- Carries three cooling fans in the side inlet of an inverter's air duct, and keeps the air they have moved from leaking back out round them. Fans wear out, so the whole unit is drawn out sideways through the inlet.
- Datum: the middle fan's axis; x away from the wall, z up.
- Fans: 80 mm square, 38 mm deep, 200 g each, throat 76 mm, M4 holes on a 71.5 mm square. Axes at z −106, 0 and 126.
- An outer tray holds this part on M3 standoffs, on an 82.5 mm square round each axis.
- Inlet: z −174.5 to 175.5. The duct's back lies at x −49, the sealed box at x 54.5.
- The fans' leads run down at x 46 and must stay clear of the blades. They can be held at z −138.5, −72.5 and 53.5.
- Rain and hose water reach it.
- We build 4,000 a year.

Fans push air back through any gap beside them, so this plate fills the inlet as far as it can and still be drawn out. At 100.5×346 mm it leaves 2 mm to the duct's back and to both ends of the inlet, and 1 mm to the box.

Three 76 mm bores match the fans' throats, so no edge stands in the stream. Round each are four 4.5 mm holes for the fan and four 3.4 mm holes for the standoffs.

The fans weigh 0.6 kg together, about 6 N, and twelve standoffs share it. 1.5 mm sheet is enough.

The side toward the box is wider than the fans need, with 13.5 mm beyond their frames. Three pairs of 2×6 mm slots there take cable ties, which hold the leads away from the blades.

The part is flat. A laser cuts bores, holes and slots in one setting. 5052-H32 with a powder coat suits the wet duct.

The model, in CadQuery:

```python
"""Fan plate. The origin lies on the middle fan's axis; y points up, as the brief's z does, and z out of the duct."""

import cadquery as cq

THIN = 1.5
CLEAR = {3: 3.4, 4: 4.5, 5: 5.5, 6: 6.6, 8: 8.4}  # clearance holes by thread
LEG_X, LEG_LOW, LEG_HIGH = 104, 160, 510  # the side legs' front edge, and their ends under the tray
FAN_X, FAN_ZS = 50.5, (228.5, 334.5, 460.5)
TRAY_Z = FAN_ZS[1]
TRAY_STUDS = 82.5
FAN_PLATE_RIM, FAN_PLATE_PLAY = 47, 2  # the rim from a fan's axis; the play to the legs' ends
FAN_LEAD_X, FAN_TIE_ZS, TIE_SLOT, TIE_PITCH = 96.5, (196, 262, 388), (2, 6), 6
DUCT_FAN_PITCH, DUCT_FAN_BORE = 71.5, 76


def corners(w, h):
    return [(s * w / 2, t * h / 2) for t in (-1, 1) for s in (-1, 1)]


FAN_CENTRES = [(0, z - TRAY_Z) for z in FAN_ZS]
TRAY_STANDOFFS = [(u, z + v) for _, z in FAN_CENTRES for u, v in corners(TRAY_STUDS, TRAY_STUDS)]
FAN_SCREWS = [(u, z + v) for _, z in FAN_CENTRES for u, v in corners(DUCT_FAN_PITCH, DUCT_FAN_PITCH)]
TIE_SLOTS = [(FAN_LEAD_X - FAN_X + s * TIE_PITCH / 2, z - TRAY_Z) for z in FAN_TIE_ZS for s in (-1, 1)]

plate = (
    cq.Workplane("XY", origin=(-FAN_PLATE_RIM, (LEG_LOW + LEG_HIGH) / 2 - TRAY_Z, 0))
    .box(
        FAN_PLATE_RIM + LEG_X - FAN_X,
        LEG_HIGH - LEG_LOW - 2 * FAN_PLATE_PLAY,
        THIN,
        centered=(False, True, False),
    )
    .edges("|Z")
    .fillet(3)
    .faces(">Z")
    .workplane(origin=(0, 0, 0))
    .pushPoints(FAN_CENTRES)
    .hole(DUCT_FAN_BORE)
    .pushPoints(FAN_SCREWS)
    .hole(CLEAR[4])
    .pushPoints(TRAY_STANDOFFS)
    .hole(CLEAR[3])
    .pushPoints(TIE_SLOTS)  # for cable ties
    .rect(*TIE_SLOT)
    .cutThruAll()
)

result = plate
```
